- Holds stator, rear rotor bearing and brake of a small robot joint, and seats the whole drive in its link.
- Datum: the link's seat face; heights run to the rear, into the link.
- Link: 55 mm bore, 6.5 mm deep; six M3 threads on a 62 mm circle at 30°, 90° and so on; a 3 mm pin at 120°.
- Gear housing: 70 mm flange, face at −6 mm, with three M3 screws on the 62 mm circle at 60°, 180° and 300°. A 50 mm bearing plate reaches in to −2.5 mm.
- Stator: 50 mm in diameter, from 2.7 to 10.7 mm; windings 46.8 mm across outside and 37.6 mm inside, to 14.7 mm. Its heat must get out.
- Ball bearing 20 × 27 × 4 at 13.4 mm, with a wave washer 1.2 mm high behind it.
- Brake: from 19.8 mm, three M2.5 screws on a 40 mm circle at 0°, 120° and 240°. Three motor leads pass it on their way to the drive board, 21.3 mm from the axis at 90°.
- Torque through the seat: 28 N m.
- 450 needed each year.

Heat decides the material: the stator is bonded straight into aluminium, which leads its heat to the link.

One bore of 50.04 mm takes both the bearing plate and the stator, so the motor's two halves are centred on each other. It ends in a small step to 48.8 mm that stops the stator. Behind it, a ring-shaped room for the windings surrounds the bearing's boss, so the bearing can start 1.3 mm before the windings end. The bearing's pocket is 5.2 mm deep, for bearing and washer, with a 1.2 mm lip behind.

A flange of 70 mm, 6 mm thick, is clamped between gear housing and link. The pilot behind it measures 54.92 mm over 6.5 mm. Further back the body shrinks to 54.4 mm, so that it slides through the link's bore easily.

The rear wall, 3.9 mm thick, holds the brake's threads and a 6 mm hole for the leads. All but the holes is turned from bar.

CAD program (build123d, mm):

```python
"""Motor housing 14. z starts at the joint's output face and runs to the rear; the link's seat face, the brief's datum, is at z = 46."""

import math
from build123d import *

LEAD = 0.5
BOARD_T = 1.6
STANDOFF = 6
PIN_D = 3
CLEAR = {2: 2.4, 2.5: 2.9, 3: 3.4, 4: 4.5}
UP = (Align.CENTER, Align.CENTER, Align.MIN)


def circle(diameter, count, first=0):
    return [(diameter / 2 * math.cos(a), diameter / 2 * math.sin(a)) for a in (math.radians(first + 360 * k / count) for k in range(count))]


class Rear:
    """What sits behind a motor: rotor bearings, brake, encoders and drive board."""

    def __init__(self, name, **sizes):
        self.__dict__.update(sizes, name=name)
        self.shaft_end, self.shaft_bore, self.hub_seat = self.journal - 2, self.tube + 0.6, self.tube + 2.4
        self.shaft_top, self.across_flats = HUB_TOP - self.seal[1] - 0.8, self.shaft_end - 2 * self.flat
        self.lead_turn = self.board_d / 2 - self.wire / 2  # the motor's leads rise past the board's flat, within its circle
        self.brake_holes, self.board_holes = circle(self.brake_circle, 3), circle(self.brake_circle, 4, 45)


HUB_TOP = 2.6
SMALL = Rear("small", tube=14, journal=20, ball_d=27, ball_w=4, wave=1.2, flat=0.6, clip=(17, 1.2, 3.9, 2.4), brake_d=46, brake_h=10.5,
             brake_circle=40, brake_screw=(2.5, 12), brake_notch=18.5, disc_d=34, seal=(20, 3), fast_ring=(26, 33), slow_ring=24.5, board_d=53,
             board_hole=16, board_flat=23.2, motor_ways=8, motor_r=19.5, socket_r=23.5, wire=1.4, strap=(9, 12.5))
SOCKETS = {"link": 0, "motor": 90, "bore": 180}  # round a drive board
LEAD_HOLE = 6


class Module:
    """A joint module, named by its gear's size. z runs from the output face to the drive board."""

    def __init__(self, size, rear, **sizes):
        self.__dict__.update(sizes, size=size, rear=rear)
        self.body_d, self.flange_t, self.lip = self.gear_d + 5, 4.5, 1.2
        self.mount_circle = self.body_d + self.mount_screw[0] + 4
        self.flange_d = self.mount_circle + 2 * self.mount_screw[0] + 2 * (self.mount_screw[0] == 3)
        self.out_d, self.pilot_d = self.out_circle + 2 * self.out_thread + 1, rear.tube + 3
        self.main_top = self.out_t + self.main_w
        self.cup_z = self.main_top + 1
        self.spline_z = self.cup_z + self.cup_l
        self.plate_z = self.spline_z + self.spline_w
        self.gear_seat, self.gear_pocket = self.plate_z + self.plate_t - self.gear_screw[0], 2 * self.gear_screw[0]  # for the gear screws' heads
        self.open_pockets = self.gear_circle + self.gear_pocket >= self.gear_d
        self.split = self.mount - 6  # between the flanges of gear housing and motor housing
        self.front_ball = self.plate_z + max(self.lip, self.plate_t - rear.ball_w)
        self.stack_z = self.plate_z + self.plate_t + self.lip + self.coil
        self.stack_top = self.stack_z + self.stack
        self.rear_ball = self.stack_top + 2.7
        self.wall_z = self.stack_top + self.coil + self.lip
        self.back = self.rear_ball + rear.ball_w + rear.wave + self.lip
        self.brake_top = self.back + rear.brake_h
        self.board_z = self.brake_top + STANDOFF
        self.board_top = self.board_z + BOARD_T
        self.gear_holes, self.cup_holes = circle(self.gear_circle, self.gear_count), circle(self.cup_circle, self.cup_count, self.cup_first)
        self.out_holes, self.out_pin = circle(self.out_circle, self.out_count, 180 / self.out_count), circle(self.out_circle, 1, 180)
        self.mount_holes = circle(self.mount_circle, self.mount_count, 180 / self.mount_count)
        self.join_holes = circle(self.mount_circle, self.mount_count // 2, 360 / self.mount_count)
        self.mount_pin, self.lead_hole = circle(self.mount_circle, 1, 720 / self.mount_count), circle(2 * self.lead_r, 1, SOCKETS["motor"])


M14 = Module(14, SMALL, gear_d=50, teeth_d=35.56, spline_w=6, cup_l=18.5, boss_d=23, boss_t=3, gear_circle=44, gear_count=6, gear_screw=(3, 35),
             cup_circle=18.6, cup_count=12, cup_first=15, cup_screw=(2, 8), out_t=3.5, out_circle=24, out_count=6, out_thread=3, main_w=9,
             roller_circle=34, roller=3.2, plate_t=5.5, stack=8, coil=4, gap_d=35, magnet_bore=26, rim=1.6, lead_r=21.3, mount=46, mount_count=6,
             mount_screw=(3, 16), ring_t=6.5, seal_w=2.5, motor_nm=0.25, brake="small", brake_nm=0.3, rated=11, peak=28, gear_nm=(7.8, 11))


def broken(corners):
    """A turned outline's points (d, z); a third number chamfers that corner."""
    points = []
    for k, (d, z, *size) in enumerate(corners):
        for near in (corners[k - 1], corners[(k + 1) % len(corners)]) if size else ():
            share = size[0] / math.hypot((near[0] - d) / 2, near[1] - z)
            points.append((d + (near[0] - d) * share, z + (near[1] - z) * share))
        points += [] if size else [(d, z)]
    return points


def half_section(corners):
    with BuildSketch(Plane.XZ) as sketch:
        Polygon(*[(d / 2, z) for d, z in broken(corners)], align=None)
    return sketch.sketch


def band(bore, outside, low, high, edge=0):
    """The outline of a plain ring."""
    return [(d, z, edge) if edge and d else (d, z) for d, z in ((bore, low), (outside, low), (outside, high), (bore, high))]


def holes(spots, d, low=-20, high=130):
    """Cuts holes along z in the piece that is being built."""
    with Locations(*[(x, y, low) for x, y in spots]):
        Cylinder(d / 2, high - low, align=UP, mode=Mode.SUBTRACT)


def coil_room(m):
    """Diameters of the ring-shaped room for the rear end windings, round the bearing's boss."""
    return m.rear.ball_d + 5, m.gear_d - 2 * m.rim + 2


def motor_housing_outline(m):
    r, neck = m.rear, m.mount + m.ring_t
    return [(m.gear_d + 0.04, m.split, LEAD), (m.flange_d, m.split), (m.flange_d, m.mount, 0.3), (m.body_d - 0.08, m.mount), (m.body_d - 0.08, neck),
            (m.body_d - 0.6, neck + 1), (m.body_d - 0.6, m.back, LEAD), (r.ball_d - 4, m.back), (r.ball_d - 4, m.back - m.lip),
            (r.ball_d, m.back - m.lip), (r.ball_d, m.rear_ball, 0.3), (coil_room(m)[1], m.rear_ball), (coil_room(m)[1], m.stack_top),
            (m.gear_d + 0.04, m.stack_top)]


m = M14

with BuildPart() as housing:
    revolve(half_section(motor_housing_outline(m)), Axis.Z)
    revolve(half_section(band(*coil_room(m), m.rear_ball, m.wall_z)), Axis.Z, mode=Mode.SUBTRACT)
    holes(m.mount_holes, CLEAR[m.mount_screw[0]])
    holes(m.join_holes, 3)
    holes(m.mount_pin, PIN_D)
    holes(m.rear.brake_holes, m.rear.brake_screw[0], m.wall_z)
    holes(m.lead_hole, LEAD_HOLE, m.wall_z)

result = housing.part
```
